A glass objective, 25 mm in diameter and 7.4 g, sits in the front cell of a small telescope, and something must keep it on its seat. Measure from the cell's front edge. The cell has an M25.5 x 0.5 internal thread, 5.5 mm deep. The lens's front face is convex with a 54.3 mm radius, and its 23 mm diameter circle lies 4.6 mm in.

Light needs the full 23 mm. Nothing may stand out past the front edge, because a cap goes over it. The part must come out again for cleaning, without touching the glass. It sits in front of the lens in full daylight, so glare matters. The load is only the lens itself being shaken. We make 1,200 telescopes a year, one objective in each.

A threaded ring uses the cell's own thread and can be taken out again. It is turned from C360 brass and blackened, because it surrounds the light path.

The bore is 23 mm, the full aperture. Its rear edge meets the convex glass on the 23 mm circle, so the pressure falls evenly near the rim. That leaves 1.25 mm of radial width including the thread.

At 3 mm long, less its chamfers, the ring engages almost five turns, which hold it square in so fine a pitch. Its front then lies 1.6 mm inside the cell's edge, clear of the cap.

Two notches across the front face, 1.5 mm wide and 1 mm deep, take a flat spanner that spans the lens without touching it. They are milled after turning. Both outer edges have 0.3 mm chamfers to lead the thread in.

The part in CadQuery (millimetres):

```python
"""Retaining ring. Its notched front face is z = 0, 1.6 mm inside the cell's front edge; z runs in toward the glass."""

import cadquery as cq

EDGE = 0.3  # chamfer on turned edges
CELL_THREAD = 25.5
APERTURE, RETAINER_L, NOTCH_W, NOTCH_DEPTH = 23, 3, 1.5, 1

ring = (
    cq.Workplane("XY")
    .circle(CELL_THREAD / 2)
    .extrude(RETAINER_L)
    .edges("%CIRCLE")
    .chamfer(EDGE)
    .faces(">Z")
    .workplane()
    .hole(APERTURE)
)

notches = cq.Workplane("XY").box(CELL_THREAD + 2, NOTCH_W, 2 * NOTCH_DEPTH)  # spanner notches

result = ring.cut(notches)
```
